Close off the motor end of a robot's side bay, and keep the belt from walking off sideways. Datum: the rear axle's centre, x forward, z outboard from the robot's middle plane.

A hub of 82 mm diameter turns on the axle and passes through. At z 210.5 it carries a flange of 124 mm that turns with it. From 65 mm off the axle outwards, a flipper's arm swings past, down to z 193.5. The bay offers M4 standoffs at x 76.2 and 140.2, y ±39, ending at z 188, with a soft gasket behind. The next cover begins at x 158.7 and must come off on its own.

The belt wraps round the axle, with its inner face at radius 59.9 and its outer edge at z 190. A rib inside it reaches in to radius 51.9 and ends at z 187.4. In a turn the rib can push outwards with up to 280 N at this end, less whatever friction holds. Dust and splashes are normal. Twenty a year.

One flat plate can do both jobs if it reaches behind the belt's rib without touching the belt, and if it is backed up round the hub. I give it a radius of 57.5 mm. It overlaps the rib by 5.6 mm and stays 2.4 mm inside the belt's inner face.

It is laser-cut from 2 mm 5052. On the standoffs it lies between z 188 and 190, so there is 0.6 mm to the rib and the plate ends level with the belt's edge; only the screw heads stand out, by about 2 mm.

The shape is a half-round end with straight sides, cut off at x 157.7. That leaves a 1 mm seam, and the neighbouring cover lifts off alone. An 85 mm hole clears the turning hub by 1.5 mm all round. Four M4 screws pull the plate down on the gasket.

The weak spot is the ring round the hub: it is only 15 mm wide and has no screw behind the axle. Alone it is too weak for the full side push. The rib leans on the half ring behind the axle, on average 35 mm behind it, so the two strips beside the hub would bear 280 x 35 = 9800 N mm on a section modulus of 2 x 15 x 2² / 6 = 20 mm³. That is 490 MPa, and 5052-H32 yields at about 195. Friction would have to hold 60% of the push, which I can't count on.

So I ask the hub's designer for a loose acetal ring on the hub, 82.5 mm inside, 98 mm outside and 20 mm long, between the plate and the hub's flange. It goes on after the plate and before the flange, and at 49 mm from the axle it stays 16 mm inside the arm's swing. It has 0.5 mm of play, and then the plate leans on it, and the ring on the flange. The rib then pushes only some 6 mm outside the ring's edge, which bends the plate with about 16 MPa. With the ring in place, the stiffness under the belt's side push still has to be tested. The ring is a piece of its own, so the model below is the plate alone, and the robot mustn't drive without the ring.

The part in CadQuery (millimetres):

```python
"""Motor cover, without the loose ring on the hub that backs it. X runs forward from midway between the axles, so the rear axle is at x -276.2; Z runs outboard from the plate's inner face, which is the brief's z 188."""

import cadquery as cq

PITCH = 12.7
WHEEL_TEETH = 30
MAIN_LUGS = 39
HALF_BASE = (MAIN_LUGS * 3 - WHEEL_TEETH) * PITCH / 4
HUB_D = 82
COVER_T = 2
COVER_R = 57.5
COVER_BOLTS, COVER_BOLT_Y = (-200, -136, -100, 0, 100, 136, 200), 39
BULKHEAD_X = 118
COVER_SEAM = -BULKHEAD_X
CLEARANCE = {2: 2.4, 3: 3.4, 4: 4.5, 5: 5.5, 6: 6.6, 8: 9}

MOTOR_COVER_SCREWS = [(x, s * COVER_BOLT_Y) for x in COVER_BOLTS for s in (-1, 1) if x < COVER_SEAM]
COVER_HOLE, COVER_GAP = HUB_D + 3, 1


def make_motor_cover():
    front = COVER_SEAM - COVER_GAP / 2
    return (
        cq.Workplane("XY")
        .moveTo(front, -COVER_R)
        .lineTo(front, COVER_R)
        .lineTo(-HALF_BASE, COVER_R)
        .threePointArc((-HALF_BASE - COVER_R, 0), (-HALF_BASE, -COVER_R))
        .close()
        .extrude(COVER_T)
        .edges("|Z")
        .edges(">X")
        .fillet(2)
        .faces(">Z")
        .workplane(origin=(0, 0, 0))
        .pushPoints([(-HALF_BASE, 0)])
        .hole(COVER_HOLE)
        .faces(">Z")
        .workplane(origin=(0, 0, 0))
        .pushPoints(MOTOR_COVER_SCREWS)
        .hole(CLEARANCE[4])
    )


result = make_motor_cover()
```
